An idler gear in a robot's wrist turns on a fixed pin, which this brief asks for. The cast housing offers a 30 mm flat seat with a 16 mm bore, 8 mm deep, and an M8 thread below it on the same centre. A 6004 bearing (20 × 42 × 12 mm) carries the gear, and its inner ring must start 12 mm above the seat. Driving and driven gear lie on opposite sides of the idler, so their tooth forces add up: 1.6 kN at peak, square to the pin. A washer of 24 mm, 2 mm thick, closes the end. The pin stands in oil and does not turn. 1,500 a year.

One M8 screw through the middle can hold everything, so the pin is a stepped sleeve with an 8.5 mm bore, turned from C45 in two chuckings.

A spigot of 15.97 mm, 7 mm long, centres it without touching the bottom of the 8 mm bore. A collar of 26 mm stands on the seat and is 12 mm high, which sets the bearing's place. In a plain corner between spigot and collar, a turning tool leaves a radius of about 0.4 mm, which would ride on the edge of the housing's bore and hold the collar off the seat. So the spigot has a groove against the collar, 2 mm wide and 0.5 mm deep, and the radius ends inside it. The journal is 20.01 mm, a light press for the inner ring. It ends 0.3 mm short of the ring's face, so the washer clamps the ring first. From about 5 kN the washer dishes until it rests on the pin too; the ring stays clamped, and the rest of the screw's force goes straight into the pin.

The load acts 18 mm above the seat: 1.6 kN × 18 mm = 29 N m. Inside its chamfer the collar bears on a ring of 16 to 25 mm, with an area of 290 mm² and a section modulus of 1,280 mm³. So 29 N m × 290 mm² / 1,280 mm³ = 6.6 kN of clamping keeps its edge from lifting, and an M8 of class 8.8 gives about 17 kN. At the root of the journal the bending stress is only about 13 MPa, so plain C45 needs no hardening.

CAD program (FreeCAD, mm):

```python
"""Idler pin."""

import FreeCAD as App
import Part
from FreeCAD import Vector

PLAY = 0.06
TIGHT = 0.02  # half of it goes on the diameter of the pressed journal

IDLER_BEARING = (20, 42, 12)  # 6004
IDLER_COLLAR = 12
IDLER_END = IDLER_COLLAR + IDLER_BEARING[2]
RELIEF_WIDTH, RELIEF_FLOOR = 2, (16 - PLAY / 2) / 2 - 0.5  # the groove's floor is a radius; it keeps the tool's corner radius off the edge of the housing's bore

start, top = -7, IDLER_END - 0.3
chamfer = 0.5
bore = 8.5 / 2
spigot = (16 - PLAY / 2) / 2
collar = 26 / 2
journal = (20 + TIGHT / 2) / 2

# The profile (radius, height) of the turned piece
profile = [
    (bore + chamfer, start),
    (spigot - chamfer, start),
    (spigot, start + chamfer),
    (spigot, -RELIEF_WIDTH),
    (RELIEF_FLOOR, -RELIEF_WIDTH),
    (RELIEF_FLOOR, 0),
    (collar - chamfer, 0),
    (collar, chamfer),
    (collar, IDLER_COLLAR - chamfer),
    (collar - chamfer, IDLER_COLLAR),
    (journal, IDLER_COLLAR),
    (journal, top - chamfer),
    (journal - chamfer, top),
    (bore + chamfer, top),
    (bore, top - chamfer),
    (bore, start + chamfer),
]

points = [Vector(r, 0, z) for r, z in profile]
face = Part.Face(Part.makePolygon(points + points[:1]))

result = face.revolve(Vector(0, 0, 0), Vector(0, 0, 1), 360)
Part.show(result)
```
